Two wheel gearmotors of a tow tractor need a common frame, which rocks 3° each way under a carrier plate. From the unit's middle at floor level (x forward, mm), the gearboxes are 190 long and 90 high, with mounting faces at y = ±120 and output axes at x = 0, z = 75; each has a 47 spigot and four M6 threads on a 76 circle, at 45°. The carrier's underside is at z = 139 with edges at y = ±75; its ears, with inner faces at x = ±169, hold M12 pivot screws at z = 100. An 88 round cup hangs down through the middle to z = 92, its screws' heads to 86. A guide sensor fits the front at (y ±40, z 45) with M5 screws, its 12 mm plug at y = 72. The wheels carry 1,460 N, pull 860 N and give 32 N m each. 120 a year.

The gearboxes want two parallel walls and the pivots want two more, so the frame is a box open below: one sheet of 5 mm S355, laser-cut and folded on four sides at R10. It is 330 × 250 mm outside and runs from z = 28 to 135.

The top lies 4 mm under the carrier. At 3° the carrier's edge comes down 75 × tan 3° = 3.9 mm, so the two make their own stop.

The corners are left open to save welding. Load from the side walls to the end walls passes round them, so each corner is cut as an R10 round and not as a sharp notch. Each gearbox screw takes 32 / (4 × 0.038) = 210 N of torque reaction.

A 210 × 120 mm window leaves 16 mm on each side of the cup. The 12.2 mm pivot holes are drilled after folding, to lie on one line.

CAD program (FreeCAD, mm):

```python
"""Motor frame."""

import math
import FreeCAD as App
import Part
from FreeCAD import Vector

CLEAR = {3: 3.4, 4: 4.5, 5: 5.5, 6: 6.6, 8: 9, 10: 11, 12: 13.5}  # ISO 273 clearance holes


def ring(pcd, count, start=0):
    return [(pcd / 2 * math.cos(a := math.radians(start + 360 * k / count)), pcd / 2 * math.sin(a)) for k in range(count)]


def grid(xs, ys):
    return [(x, y) for x in xs for y in ys]


WHEEL_D = 150
AXLE_Z = WHEEL_D / 2
BOX_L, BOX_W, BOX_T, BOX_LOW, BOX_TOP, BOX_WINDOW = 330, 250, 5, 28, 135, (210, 120)
BOX_BEND_R, BOX_CORNER_R = 10, 10  # the inside radius for S355, and the round that carries the load from flange to flange
GEAR_PCD = 76
WHEEL_BEARING = (20, 47, 14)
GUIDE_SCREWS = (-40, 40)
GUIDE_Z = 45
GUIDE_PLUG_Y = 72
ROCKER_Z = 100
PIN_HOLE = 12.2


def arch(half, top, r):
    """Edges in x and z: up one side, over the top and down the other, with rounded corners."""
    cx, cz, d = half - r, top - r, r * math.sqrt(0.5)
    a, b = Vector(half, 0, BOX_LOW), Vector(half, 0, cz)
    c, e = Vector(cx, 0, top), Vector(-cx, 0, top)
    f, g = Vector(-half, 0, cz), Vector(-half, 0, BOX_LOW)
    return [
        Part.LineSegment(a, b).toShape(),
        Part.Arc(b, Vector(cx + d, 0, cz + d), c).toShape(),
        Part.LineSegment(c, e).toShape(),
        Part.Arc(e, Vector(-cx - d, 0, cz + d), f).toShape(),
        Part.LineSegment(f, g).toShape(),
    ]


def folded(half, t, r, width):
    """Sheet bent down at x = -half and x = half, centred on y = 0."""
    edges = arch(half, BOX_TOP, r + t) + arch(half - t, BOX_TOP - t, r)
    for side in (-1, 1):
        edges.append(Part.LineSegment(Vector(side * half, 0, BOX_LOW), Vector(side * (half - t), 0, BOX_LOW)).toShape())
    face = Part.Face(Part.Wire(Part.sortEdges(edges)[0]))
    return face.translated(Vector(0, -width / 2, 0)).extrude(Vector(0, width, 0))


def shifted(points, x, y):
    return [(u + x, v + y) for u, v in points]


def make_motor_frame():
    x, y = BOX_L / 2, BOX_W / 2
    flat_x, flat_y = x - BOX_BEND_R - BOX_T, y - BOX_BEND_R - BOX_T

    plate = Part.makeBox(2 * flat_x, 2 * flat_y, BOX_T, Vector(-flat_x, -flat_y, BOX_TOP - BOX_T))
    plate = plate.cut([
        Part.makeCylinder(BOX_CORNER_R, 3 * BOX_T, Vector(u, v, BOX_TOP - 2 * BOX_T))
        for u, v in grid((-flat_x, flat_x), (-flat_y, flat_y))
    ])
    along_x = folded(x, BOX_T, BOX_BEND_R, 2 * (flat_y - BOX_CORNER_R))
    along_y = folded(y, BOX_T, BOX_BEND_R, 2 * (flat_x - BOX_CORNER_R)).rotated(Vector(0, 0, 0), Vector(0, 0, 1), 90)
    box = plate.multiFuse([along_x, along_y]).removeSplitter()

    length, width = BOX_WINDOW
    window = Part.makeBox(length, width, 3 * BOX_T, Vector(-length / 2, -width / 2, BOX_TOP - 2 * BOX_T))
    window = window.makeFillet(20, [e for e in window.Edges if e.BoundBox.ZLength > BOX_T])

    cuts = [window]
    cuts.append(Part.makeCylinder((WHEEL_BEARING[1] + 0.3) / 2, 2 * y, Vector(0, -y, AXLE_Z), Vector(0, 1, 0)))
    for u, v in shifted(ring(GEAR_PCD, 4, 45), 0, AXLE_Z):
        cuts.append(Part.makeCylinder(CLEAR[6] / 2, 2 * y, Vector(u, -y, v), Vector(0, 1, 0)))
    cuts.append(Part.makeCylinder(PIN_HOLE / 2, 2 * x, Vector(-x, 0, ROCKER_Z), Vector(1, 0, 0)))
    for u in GUIDE_SCREWS:
        cuts.append(Part.makeCylinder(5 / 2, x, Vector(0, u, GUIDE_Z), Vector(1, 0, 0)))
    cuts.append(Part.makeCylinder(14 / 2, x, Vector(0, GUIDE_PLUG_Y, GUIDE_Z), Vector(1, 0, 0)))
    return box.cut(cuts).removeSplitter()


result = make_motor_frame()
Part.show(result)
```
